Each side of a kiosk's head has a speaker behind a 70 mm round hole in a 3.5 mm plastic wall. The cover for that hole must let the sound out, keep it from leaking into the head, and show no screws. Measure from the hole's centre on the wall's outer face. The flat round the hole is 81 mm across. The speaker's front lies 10 mm inward and carries a foam ring, 32 mm bore, 42 mm outside and 4 mm thick, to be squeezed to 2.7 mm. Inside, a 1.5 mm steel clamp laps the wall's edge; its M3 clearance holes are 28 mm off centre and 11 mm to either side. Two per head makes 200 a year.

Hole, foam and duct share one axis, so the cover is turned from a PVC disc. The dome is 75 mm across, within the 81 mm flat, and rises from a 2.5 mm rim to 9 mm in the middle.

Behind it, a 69.5 mm plug centres the cover in the hole. The plug is 3.2 mm long against a 3.5 mm wall, so the steel clamp bears on the wall before it meets the plug, and the screws really squeeze. They enter M3 inserts in 4 mm holes, 5 mm deep, which leave about 2.5 mm of dome in front.

A boss of 42 mm reaches 7.3 mm inward, which leaves the foam its 2.7 mm. The 32 mm duct inside it leads to nineteen 5 mm holes, all within the duct's width: 19 × 19.6 = 373 mm² of open area.

CAD program (build123d, mm):

```python
"""Ear cover. A pierced dome whose rim lies on the ear's flat. Its plug is a little shorter than the wall is thick, so that the clamp squeezes the wall, and its boss ducts the sound out from the speaker's gasket."""

from build123d import *

SIDES = (-1, 1)
X = Vector(1, 0, 0)
Z = Vector(0, 0, 1)
EAR_X = 130
EAR_D = 75
EAR_RISE = 9
EAR_RIM = 2.5
EAR_PLUG_D = 69.5
EAR_PLUG_L = 3.2
EAR_INSERT_DEPTH = 5
EAR_SCREWS = [(s * 11, 28) for s in SIDES]
EAR_VENT_D, EAR_VENT_PITCH, EAR_DUCT_D, EAR_DUCT_ROOF = 5, 6.5, 32, 5
EAR_VENTS = [Vector()] + [(X * (row * EAR_VENT_PITCH)).rotate(Axis.Z, 60 * (k + 0.5) / row) for row in (1, 2) for k in range(6 * row)]


def frame(origin, z_dir, x_dir=X):
    return Plane(origin, x_dir, z_dir)


LEAD_IN = 0.5
PAD_SQUEEZED = 2.7
HEAD_PLATE_L = 240
GASKET_D = 42
EAR_BOSS_L = EAR_X - HEAD_PLATE_L / 2 - PAD_SQUEEZED

plug, boss, duct, rim = EAR_PLUG_D / 2, GASKET_D / 2, EAR_DUCT_D / 2, (EAR_D / 2, EAR_RIM)
with BuildPart() as part:
    with BuildSketch(Plane.XZ) as section:
        with BuildLine():
            Polyline((0, EAR_RISE), (0, EAR_DUCT_ROOF), (duct, EAR_DUCT_ROOF), (duct, -EAR_BOSS_L), (boss, -EAR_BOSS_L), (boss, -EAR_PLUG_L), (plug, -EAR_PLUG_L), (plug, 0), (EAR_D / 2, 0), rim)
            TangentArc((0, EAR_RISE), rim, tangent=(1, 0))
        make_face()
        chamfer(section.vertices().sort_by_distance((plug, -EAR_PLUG_L))[0], LEAD_IN)
    revolve(axis=Axis.Z)
    with Locations(*EAR_VENTS):
        Hole(EAR_VENT_D / 2)
    with Locations(*[frame((*spot, -EAR_PLUG_L), -Z) for spot in EAR_SCREWS]):
        Hole(4 / 2, EAR_INSERT_DEPTH)

result = part.part
```
